- Turns a leaf chain over the top of a stacker's mast, with a sensor cable travelling beside it.
- Datum: the inner hanger's face on this part's side. The outer hanger's facing side is 60 mm away; a 2 mm washer lies against each, and 1 mm of play is wanted per side.
- Chain: LH0844, 12 mm deep, in a 21 mm wide groove to ISO 4347. Its centre is 30 mm from the datum, and its centre line runs at 53 mm radius.
- Cable: 7 mm in diameter, centred 11.5 mm from the datum. It must move exactly as fast as the chain.
- Bearings: two 6305 (25 x 62 x 17), static rating 11.6 kN each, on a fixed 25 mm pin.
- A flat plate passes 62 mm above the axis.
- Load: 7.5 kN in each run of the chain, so 15 kN on the pin.
- 400 a year.

15 kN is too much for one 6305, so two must share it evenly. With washers and play the sheave is 54 mm wide, and the chain runs exactly in its middle, which puts 7.5 kN on each bearing. They sit at the two ends, in seats 17 mm deep and a hair under 62, so that the outer rings are pressed in.

For equal speed, chain and cable need the same centre-line radius. The chain's groove is therefore 94 mm at its root (47 + 6 = 53) and the cable's 99 mm (49.5 + 3.5 = 53). A 3.5 mm wall parts them.

The outside is 114 mm. That leaves 5 mm under the plate above, less than the chain's depth, so a slack chain can't climb out.

I turn it from C45 billet, which stands up to the chain's edges. Each set-up cuts one bearing seat and one groove. It is then blackened.

The model, in build123d:

```python
"""Sheave. z = 0 is its end beside the inner hanger, 3 mm out from the datum (washer and play).
CHAIN_Y and TRAIL_Y are measured from the stacker's middle, where the datum lies at 244."""

from build123d import *

def rectangle(u0, u1, v0, v1, radius=None):
    return [(u, v, radius) if radius else (u, v) for u, v in ((u0, v0), (u1, v0), (u1, v1), (u0, v1))]


CHAIN_Y = 274
CHAIN_D = 12
SHEAVE_R = 53
SHEAVE_WIDTH = 54
SHEAVE_D = 114
CHAIN_GROOVE = 21  # between the sheave's flanges, to ISO 4347 for leaf chain LH0844
SHEAVE_BEARING = (25, 62, 17)
TRAIL_Y = 255.5
TRAIL_D = 7
SHEAVE_Y0 = CHAIN_Y - SHEAVE_WIDTH / 2


def outline(points, plane=Plane.XY):
    """A closed sketch through (u, v) corners; a third number rounds that corner."""
    with BuildSketch() as sketch:
        with BuildLine():
            Polyline(*[p[:2] for p in points], close=True)
        make_face()
        for u, v, radius in [p for p in points if len(p) == 3]:
            fillet(sketch.vertices().sort_by_distance((u, v, 0))[0], radius)
    face = sketch.face()
    return plane * (face if face.normal_at().Z > 0 else -face)


def turned(profile, mode=Mode.ADD):
    """Revolves (radius, z) corners about z."""
    revolve(outline(profile, Plane.XZ), Axis.Z, mode=mode)


SHEAVE_OUTSIDE = [(SHEAVE_D / 2 - 0.5, 0), (SHEAVE_D / 2, 0.5), (SHEAVE_D / 2, SHEAVE_WIDTH - 0.5), (SHEAVE_D / 2 - 0.5, SHEAVE_WIDTH)]
SHEAVE_SEAT = [(SHEAVE_BEARING[1] / 2 + 0.6, 0), (SHEAVE_BEARING[1] / 2 - 0.006, 1), (SHEAVE_BEARING[1] / 2 - 0.006, SHEAVE_BEARING[2]), (27, SHEAVE_BEARING[2])]
SHEAVE_BORE = [*SHEAVE_SEAT, *[(r, SHEAVE_WIDTH - z) for r, z in reversed(SHEAVE_SEAT)]]
SHEAVE_GROOVES = [(2 * SHEAVE_R - d, y - SHEAVE_Y0 - width / 2, y - SHEAVE_Y0 + width / 2) for d, y, width in ((TRAIL_D, TRAIL_Y, 9), (CHAIN_D, CHAIN_Y, CHAIN_GROOVE))]


def lathe_body(outside, bore=None, grooves=()):
    turned([*outside, *reversed(bore or [(0, outside[0][1]), (0, outside[-1][1])])])
    for root, z0, z1 in grooves:
        turned(rectangle(root / 2, 200, z0, z1), Mode.SUBTRACT)


with BuildPart() as part:
    lathe_body(SHEAVE_OUTSIDE, SHEAVE_BORE, SHEAVE_GROOVES)

result = part.part
```
